The operator's console of a bench machine hangs between two 2 mm end caps. We need the piece that ties each cap to the front end of a side rail.

Datum: the rail's outer face, its front end, and its mid-height.
- The rail's end has two M5 threads, 13 mm deep, 14 mm in from the outer face and 16 mm above and below mid-height.
- The cap stands ahead of the rail's end, its inner side in line with the outer face. Its two 3.4 mm holes are 7 mm ahead of the rail's end, 29 mm above and below mid-height.
- Room inside the console: 23 mm inward, 20 mm forward, 45 mm up and down.

Someone leaning on the console puts 200 N downward on one cap, 33 mm ahead of the rail's end. Indoor use. We build 600 a year.

Two sets of screws cross at right angles here, so the piece must be solid enough to hold threads in its side. Folded sheet would need rivet nuts as well. A length of 6061 flat bar does it with saw cuts and a drill jig.

The block is 20 by 14 by 70 mm. Two 5.5 mm holes run through its 14 mm depth for the M5 screws into the rail. The outer face has two M3 threads, 8 mm deep, in the middle of that depth.

The leaning load acts 26 mm ahead of the M3 row. Over their 58 mm spacing that adds 200 × 26 / 58 = 90 N to each screw, beside 100 N of direct shear. Both are small for M3. The M3 holes end 9.5 mm in and lie 13 mm above and below the M5 holes, so they never meet.

The part in CadQuery (millimetres):

```python
"""Corner block."""

import cadquery as cq

PITCH = {3: 0.5, 4: 0.7, 5: 0.8, 6: 1.0, 10: 1.5, 12: 1.5}  # M12 is a fine thread
CLEAR = {3: 3.4, 4: 4.5, 5: 5.5, 6: 6.6}
PLATE = 2
BASE_W = 700
HALF = BASE_W / 2 - PLATE
PORT_X = 334
PORT_SPAN = 32
CORNER, CORNER_SCREWS = (20, 14, 70), 58


def pair(span):
    return (-span / 2, span / 2)


def tapped(body, points, m, depth):
    """A blind thread at its major diameter, drilled three pitches deeper."""
    return (
        body.pushPoints(points)
        .circle(m / 2)
        .cutBlind(depth)
        .pushPoints(points)
        .circle((m - PITCH[m]) / 2)
        .cutBlind(depth + 3 * PITCH[m])
    )


width, depth, height = CORNER
corner = (
    cq.Workplane("XY", origin=(0, -depth, 0))
    .box(width, depth, height, centered=(False, False, True))
    .copyWorkplane(cq.Workplane("XZ"))
    .pushPoints([(HALF - PORT_X, z) for z in pair(PORT_SPAN)])
    .circle(CLEAR[5] / 2)
    .cutThruAll()
)
corner = tapped(
    corner.copyWorkplane(cq.Workplane("YZ")),
    [(-depth / 2, z) for z in pair(CORNER_SCREWS)],
    3,
    8,
)

result = corner
```
